- Eight prismatic battery cells stand in a row between two rigid end plates. This part fills each of the nine equal gaps.
- Cells: 50 mm thick. Their facing sides are 160 x 115.5 mm, with the two shorter edges rounded to R3.
- The end plates are held 418 mm apart. Their faces are 163 mm wide but only 90 mm high, and start 13.5 mm above the base of the cells' 115.5 mm.
- It must keep about 2 kN on the row when new.
- As cells age and vary, the row must find another 8 mm without moving the end plates.
- It has to stay in place while the row is built up cell by cell.
- Sealed, dry housing; cells up to about 60 °C.
- 720,000 a year.

Eight cells take 400 of the 418 mm, which leaves 2 mm for each gap. The filler must press evenly and still give way, so it is soft foam, 3 mm thick when free and squeezed by a third. If all nine go down to 1 mm, the row gains 9 mm against the 8 asked for. How far the force rises by then has to be measured on the chosen foam.

The sheet is 152 x 108 mm. That keeps it on the cell's flat, which is 154 mm wide between the rounded edges, and 3.75 mm inside the other two edges. 2 kN over this area is 0.12 MPa, which sets the grade of foam. The end plates cover only 90 of the 108 mm, so the two outermost sheets bear 0.15 MPa there and settle somewhat thinner than the other seven; the nine together still fill 18 mm.

At 720,000 a year a plain rectangle with R2 corners, cut on a steel-rule die from self-adhesive sheet, is the cheapest form. The adhesive holds it while the row is built.

The part in FreeCAD (millimetres):

```python
"""Cell pad. Drawn free. Squeezed by a third, the pads set the stack's 2 kN; together they have 9 left for the cells' scatter and swelling."""

import FreeCAD as App
import Part
from FreeCAD import Vector

CORNER_R = 2  # the sheet's corners
CELL = (50, 160, 115.5)
PAD_FREE = 3
CELL_PAD = (CELL[2] - 7.5, CELL[1] - 8, PAD_FREE)


def flat_sheet(w, h, t, r=CORNER_R):
    sheet = Part.makeBox(w, h, t, Vector(-w / 2, -h / 2, 0))
    corners = [
        e
        for e in sheet.Edges
        if abs(e.BoundBox.ZLength - t) < 0.01
        and e.BoundBox.XLength < 0.01
        and e.BoundBox.YLength < 0.01
    ]
    return sheet.makeFillet(r, corners)


result = flat_sheet(*CELL_PAD)
Part.show(result)
```
